A winch lays a 2 mm tether on its drum with a two-way screw, 8 mm across, and this part rides on that screw and leads the tether. Take the screw's axis as datum. The tether runs down past it 11.5 mm aft; a fixed 4 mm rod lies parallel, 22 mm aft, to stop rotation. The groove follower comes from below: a body 4.8 mm across and 7 long that starts 2.55 mm under the axis and must swivel, backed by an M6 x 8 screw plug. At one end of the stroke the part's middle is 5.7 mm from a side plate, at the other 5.7 mm from a gear's hub. The tether may not bend tighter than a 6 mm radius. Weed can lock the guide, and the screw then delivers 1.8 N m at the winch's rated torque. It all runs under water. Make 5,000 a year.

It slides on steel under water, so it is acetal, moulded with slides for the cross bores; the plug's M6 thread is tapped afterwards.

The sleeve is 10 mm long with an 8.25 mm bore, and stays 0.7 mm off plate and gear at the ends of the stroke. A tower below holds the follower in a 5 mm bore, so that it can swivel where the groove turns back.

The tether's eye has a 3 mm throat between lips of 5 mm radius. The middle of a 2 mm tether then bends on 6 mm, the tightest allowed. The fork is 4.3 mm wide and open at its end, so the rod only stops rotation and its distance needn't be exact.

The arm between sleeve and eye is the weak place. At 3 x 3.6 mm it would yield at about 65 x 5.4 / 16.3 = 21.5 N on the rod, or 0.47 N m on the screw. Normal guiding needs far less, but a jam at full torque would break it: 1.8 N m puts 1.8 / 0.022 = 82 N on the rod, almost four times as much. A thicker arm alone won't do, because the screw's 11 mm lead also turns that torque into a thrust of up to 2 x 3.14 x 1.8 / 0.011 = 1,030 N on the follower, far too much for a 4.8 mm body in acetal. So the designer of the screw's gear is asked for a slipping clutch in it, set to 0.3 N m and no longer than the gear's hub, since the sleeve stops 0.7 mm from that. A jam then puts 14 N on the rod, which even the thin arm would bear, and up to 170 N on the follower. But weed that holds the guide by its fork turns this thrust sideways on the arm, and 3 x 3.6 mm would yield at only 65 x 6.5 / 16.3 = 26 N that way. So the arm is 5 x 9 mm, the 9 mm along the screw, from the sleeve up to the fork's slot. It yields at about 65 x 67.5 / 16.7 = 263 N sideways, and both loads together stress it to 42 + 6 = 48 of its 65 N/mm2. It is the thickest place, so the mould is gated there. Without the clutch, the thrust of a jam at full torque still breaks the part, so it isn't to be made before the gear has one.

The model, in CadQuery:

```python
"""Guide carriage. Its y points down: the pawl goes in from below, and the tether runs through the eye. The rod only keeps it from turning, in an open fork."""

import math
import cadquery as cq

DRAFT = 1.0
LIP_R = 5
GUIDE_SPAN = 22
ROD_D = 4
SCREW_D = 8
CARRIAGE_W = 10
EYE_X = 11.5
EYE_D = 3
EYE_HALF = 3.6
PAWL_BORE = 5
PAWL_TIP = 2.55
PAWL_L = 7
PLUG_D, PLUG_L, PLUG_TAP = 6, 8, 10
PAWL_SEAT = PAWL_TIP + PAWL_L + PLUG_L + 0.15

ALONG_Y = cq.Plane(origin=(0, 0, 0), xDir=(1, 0, 0), normal=(0, 1, 0))  # its sketch coordinates are x and -z

hub = cq.Workplane("XY").circle(11.8 / 2).extrude(CARRIAGE_W / 2, both=True, taper=DRAFT)
fork = cq.Workplane("XY").center(GUIDE_SPAN, 0).slot2D(2 + 2 * 4.2, 2 * 4.2).extrude(2, both=True, taper=DRAFT)
# the arm bears a jam at the clutch's torque, and ends at the fork's slot, clear of the rod
arm = (
    cq.Workplane("XY")
    .center((GUIDE_SPAN - 3) / 2, 0)
    .rect(GUIDE_SPAN - 3, 5)
    .extrude(4.5, both=True, taper=DRAFT)
)
pawl_housing = cq.Workplane(ALONG_Y).circle((CARRIAGE_W - 0.4) / 2).extrude(PAWL_SEAT)
eye = cq.Workplane(ALONG_Y).center(EYE_X, 0).circle(8 / 2).extrude(EYE_HALF, both=True)

screw_bore = cq.Workplane("XY").circle((SCREW_D + 0.25) / 2).extrude(CARRIAGE_W / 2, both=True)
rod_slot = (
    cq.Workplane("XY")
    .center(GUIDE_SPAN + 3.6, 0)
    .slot2D(8.8 + ROD_D + 0.3, ROD_D + 0.3)
    .extrude(3, both=True)
)
fork_end = cq.Workplane("XY").box(4, 10, 6).translate((GUIDE_SPAN + 5, 0, 0))
pawl_bore = cq.Workplane(ALONG_Y).circle(PAWL_BORE / 2).extrude(PAWL_SEAT)
# tapped M6 for the pawl's plug
plug_bore = (
    cq.Workplane(ALONG_Y)
    .workplane(offset=PAWL_SEAT - PLUG_TAP)
    .circle(PLUG_D / 2)
    .extrude(PLUG_TAP)
)

# the eye flares both ways from its throat, on a radius
mouth_r = EYE_D / 2 + LIP_R - math.sqrt(LIP_R ** 2 - EYE_HALF ** 2)
bell = (
    cq.Workplane("XY", origin=(EYE_X, 0, 0))
    .moveTo(0, -EYE_HALF)
    .lineTo(mouth_r, -EYE_HALF)
    .threePointArc((EYE_D / 2, 0), (mouth_r, EYE_HALF))
    .lineTo(0, EYE_HALF)
    .close()
    .revolve(360, (0, 0, 0), (0, 1, 0))
)

result = (
    hub.union(fork)
    .union(arm)
    .union(pawl_housing)
    .union(eye)
    .cut(screw_bore)
    .cut(rod_slot)
    .cut(fork_end)
    .cut(pawl_bore)
    .cut(plug_bore)
    .cut(bell)
)
```
